Job: insulate the copper from the iron in one slot of a motor's stator. The drive's link runs at up to 600 V, and the winding reaches about 130 °C.

The slot runs straight through a stack 190 long. It is 4.8 wide at 56 from the motor's axis and 8.0 wide at 74.5, where it has a flat bottom with 1 mm corners. Toward the bore it narrows to a mouth 2.4 wide between thin tooth tips. Wires of 1.25 are fed in through that mouth. A strip pushed in from the end later shuts it, and needs something to bear on. The 43 mm² of copper should fill about half of what room is left. Afterwards the whole stator is impregnated with resin.

Each motor takes 36, so 54,000 a year.

The slot never changes along its length, so the liner can be a channel extruded to fit and cut off. I use a heat-set electrical polyester of class F, good for 155 °C; the common grades stop at 130, which leaves nothing for hot spots. Film folded in place would be thinner, but an extruded channel brings its own lips.

Those lips turn in over the tooth tips and leave the 2.4 mouth open. They keep the wires, once in, off the tooth tips, and they are what the closing strip bears on.

The wall is 0.5. At 600 V that is 1.2 kV/mm, low for polyester, and the copper still fills only about 49 per cent of the room. All round I leave 0.05 to the iron, so the liner slides in and the resin fills the rest. It is 196 long and stands 3 proud at each end, where the wires bend away over the stack's edge.

The model, in CadQuery:

```python
"""Slot liner. Open at the slot's mouth, where the wires are fed in."""

import math
import cadquery as cq

STACK_L = 190
SLOTS = 36
SLOT_MOUTH, SLOT_R0, SLOT_R1, SLOT_CORNER, TOOTH = 2.4, 56, 74.5, 1, 5
LINER_T, LINER_PROUD, LINER_CORNER = 0.5, 3, 0.4  # the liner is an extruded channel, whose lips cover the tooth tips
RESIN = 0.05  # the play between iron, liner, wedge and wires, which the impregnation fills
LINING, LINER_L = RESIN + LINER_T, STACK_L + 2 * LINER_PROUD
SLOT_HALF_ANGLE = math.pi / SLOTS


def slot_half_width(x, inset=0.0):
    """Between two teeth with parallel flanks, for the slot that lies along x."""
    return x * math.tan(SLOT_HALF_ANGLE) - (TOOTH / 2 + inset) / math.cos(SLOT_HALF_ANGLE)


def slot_points(x0, x1, inset=0.0):
    a, b = slot_half_width(x0, inset), slot_half_width(x1, inset)
    return [(x0, -a), (x1, -b), (x1, b), (x0, a)]


def slot(x, inset=0.0):
    """The flat-bottomed slot from x outward, as long as the liner."""
    return (
        cq.Workplane("XY")
        .polyline(slot_points(x, SLOT_R1 - inset, inset))
        .close()
        .extrude(LINER_L)
        .edges("|Z and >X")
        .fillet(SLOT_CORNER - inset)
    )


mouth = cq.Workplane("XY").center(SLOT_R0, 0).rect(4 * LINER_T, SLOT_MOUTH).extrude(LINER_L)

result = (
    slot(SLOT_R0 + RESIN, RESIN)
    .edges("|Z and <X")
    .fillet(LINER_CORNER)
    .cut(slot(SLOT_R0 + LINING, LINING))
    .cut(mouth)
)
```
